Design the fixed half of the folding joint on a quadcopter's arm. The arm swings down 90 degrees and must stop there. Distances run along the arm from the part's inner end; heights are from the arm's axis.

- It sits between two plates 30 mm apart, held by M3 screws from both sides at 12 x 22 mm pitch, centred at 10 mm.
- The arm's flange, 26.3 mm in diameter, butts against it at 39 mm.
- The arm's tongue, 8 mm wide with a 4 mm end radius, turns on a 4 x 18 mm dowel pin at 31 mm, 6.5 mm below the axis. A 1 mm friction washer on each side is squeezed by 15%.
- A union nut, M28 x 1.5 with a 26.4 mm bore, pulls the flange home. Its thread starts at 22 mm.
- Leads with a plug of 10.2 x 5.2 mm pass through. A rubber disc, 18.6 mm in diameter and 5 mm thick, grips them.
- Rotor thrust: 20 N, 215 mm beyond the pin.

2,000 a year, outdoors.

Thrust brings 20 x 0.215 = 4.3 N m. The pin is low, so the butt faces close above it, and 19 mm of height turns the moment into about 226 N on the pin.

I start from 30 mm square bar in 7075, strong enough for the thread and the fork's cheeks. The first 20 mm stay square and space the plates. Turning gives the M28 x 1.5 thread, the 26.3 mm nose and an 18 mm bore that squeezes the rubber disc.

Milling then cuts the fork. Its width is 8 + 2 x 0.85 = 9.7 mm, which sets the washers' squeeze. The pin is pressed into 3.98 mm holes.

An 11.5 mm bore lies 4 mm above the axis. It clears the tongue and passes the plug, whose diagonal is 11.45 mm. Under the pin the nose is rounded, so the arm's flange can swing past. A ledge in the fork's floor stops the tongue at 90 degrees. Cross holes of 16 and 12 mm take metal out of the block.

The model, in OpenSCAD:

```openscad
// Hinge root. A block that spaces the centre plates, with the collar's thread and a forked nose.
//
// Thrust closes the butt faces above the pin; folded, the tongue lies on a ledge in the fork's floor.

$fn = 96;
eps = 0.01;

M3 = 3;
M3_CORE = 2.5;
EDGE = 0.4;  // broken edges and lead-ins
BAY = 30;  // between the centre plates
ROOT_BLOCK = 20;
ROOT_SCREWS = [12, 22];  // pitch along and across the arm
ROOT_TAP = 7;
ROOT_CHAMFER = 1;
ROOT_SIDE_HOLE = 16;
ROOT_UPRIGHT_HOLE = 12;
ROOT_BORE = 18;
ROOT_BORE_L = 24;
LOCK_THREAD = 28;
RELIEF_D = 25.6;
RELIEF_W = 2.5;
THREAD_END = 29;
NOSE_D = 26.3;
ROOT_L = 39;
WIRE_BORE = 11.5;  // the leads and their XT30 plug pass over the hinge's tongue
WIRE_UP = 4;
WIRE_PAST = 0.5;
PIN_L = 18;
PIN_BACK = 8;
PIN_DROP = 6.5;
PIN_PRESS = 3.98;
PIN_SPOT = 5;
TONGUE_W = 8;
TONGUE_R = 4;
BRAKE_T = 1;
BRAKE_SQUEEZE = 0.15;
FORK_W = TONGUE_W + 2 * (BRAKE_T - BRAKE_SQUEEZE);
FORK_ROUND = PIN_BACK + 0.5;
FORK_CORNER = 2.1;
LEDGE_DROPS = [9.3, 12.5];  // the folded tongue's stop in the fork
LEDGE_RISE = 0.4;

ROOT_PIN = [ROOT_L - PIN_BACK, -PIN_DROP];
FORK_FROM = ROOT_PIN[0] - TONGUE_R;
ROOT_CORNER_D = BAY * sqrt(2);
ROOT_OUTSIDE = [
    [ROOT_L, NOSE_D - 2 * EDGE],
    [ROOT_L - EDGE, NOSE_D],
    [THREAD_END, NOSE_D],
    [THREAD_END - (LOCK_THREAD - NOSE_D) / 2, LOCK_THREAD],
    [ROOT_BLOCK + RELIEF_W, LOCK_THREAD],
    [ROOT_BLOCK + RELIEF_W, RELIEF_D],
    [ROOT_BLOCK, RELIEF_D],
    [ROOT_BLOCK, ROOT_CORNER_D - 2 * ROOT_CHAMFER],
    [ROOT_BLOCK - 2 * ROOT_CHAMFER, ROOT_CORNER_D + 2 * ROOT_CHAMFER],
    [0, ROOT_CORNER_D + 2 * ROOT_CHAMFER]
];
ROOT_INSIDE = [
    [0, ROOT_BORE + 2 * EDGE],
    [EDGE, ROOT_BORE],
    [ROOT_BORE_L, ROOT_BORE],
    [ROOT_BORE_L, 0],
    [ROOT_L, 0]
];

// A piece turned about the x axis, from (x, diameter) corners.
module along_x(outline) {
    rotate([0, 90, 0])
        rotate_extrude()
            polygon([for (p = outline) [p[1] / 2, p[0]]]);
}

// The leads' bore from x = 0, with its mouth broken.
module wire_way(length) {
    along_x([
        [-eps, 0],
        [-eps, WIRE_BORE + 2 * EDGE],
        [0, WIRE_BORE + 2 * EDGE],
        [EDGE, WIRE_BORE],
        [length, WIRE_BORE],
        [length, 0]
    ]);
}

module blank() {
    intersection() {
        translate([-1, -BAY / 2, -BAY / 2])
            cube([ROOT_L + 2, BAY, BAY]);
        along_x(concat(ROOT_OUTSIDE, ROOT_INSIDE));
    }
}

module block_holes() {
    translate([ROOT_BLOCK / 2, 0, 0]) {
        cylinder(d = ROOT_UPRIGHT_HOLE, h = BAY + 2 * eps, center = true);

        rotate([90, 0, 0])
            cylinder(d = ROOT_SIDE_HOLE, h = BAY + 2 * eps, center = true);
        for (side = [1, -1])
            rotate([side * 90, 0, 0])
                translate([0, 0, BAY / 2 - EDGE])
                    cylinder(r1 = ROOT_SIDE_HOLE / 2, r2 = ROOT_SIDE_HOLE / 2 + EDGE + eps, h = EDGE + eps);

        for (x = [-1, 1], y = [-1, 1])
            translate([x * ROOT_SCREWS[0] / 2, y * ROOT_SCREWS[1] / 2, 0]) {
                cylinder(d = M3_CORE, h = BAY + 2 * eps, center = true);
                for (side = [0, 1])
                    mirror([0, 0, side])
                        translate([0, 0, BAY / 2 - ROOT_TAP])
                            cylinder(d = M3, h = ROOT_TAP + eps);
            }
    }
}

module fork() {
    ledge_top = LEDGE_DROPS[0];
    ledge_foot = LEDGE_DROPS[1];

    translate([FORK_FROM, -FORK_W / 2, WIRE_UP - BAY])
        cube([ROOT_L, FORK_W, BAY]);

    translate([FORK_FROM - LEDGE_RISE, 0, 0])
        rotate([90, 0, 90])
            linear_extrude(ROOT_L) {
                translate([-FORK_W / 2 + FORK_CORNER, -ledge_top + FORK_CORNER])
                    offset(r = FORK_CORNER)
                        square([FORK_W - 2 * FORK_CORNER, ledge_top + WIRE_UP - 2 * FORK_CORNER]);
                translate([-BAY / 2, -ledge_foot - BAY / 2])
                    square([BAY, BAY / 2]);
            }
}

// What lies outside the nose's rounded lower corner, in x and z.
module nose_corner() {
    under = -PIN_DROP - PIN_BACK;
    centre = [ROOT_L - FORK_ROUND, under + FORK_ROUND];
    steps = 32;
    polygon(concat(
        [[FORK_FROM, under]],
        [for (i = [0 : steps])
            let (a = -90 + 90 * i / steps)
            centre + FORK_ROUND * [cos(a), sin(a)]],
        [[ROOT_L + 1, centre[1]], [ROOT_L + 1, -BAY / 2], [FORK_FROM, -BAY / 2]]
    ));
}

module pin_hole() {
    rotate([90, 0, 0])
        translate([ROOT_PIN[0], ROOT_PIN[1], 0]) {
            cylinder(d = PIN_PRESS, h = BAY, center = true);
            translate([0, 0, PIN_L / 2])
                cylinder(d = PIN_SPOT, h = BAY / 2);
        }
}

difference() {
    blank();
    translate([ROOT_L, 0, WIRE_UP])
        rotate([0, 0, 180])
            wire_way(ROOT_L - ROOT_BORE_L + WIRE_PAST);
    block_holes();
    fork();
    rotate([90, 0, 0])
        linear_extrude(BAY, center = true)
            nose_corner();
    pin_hole();
}
```
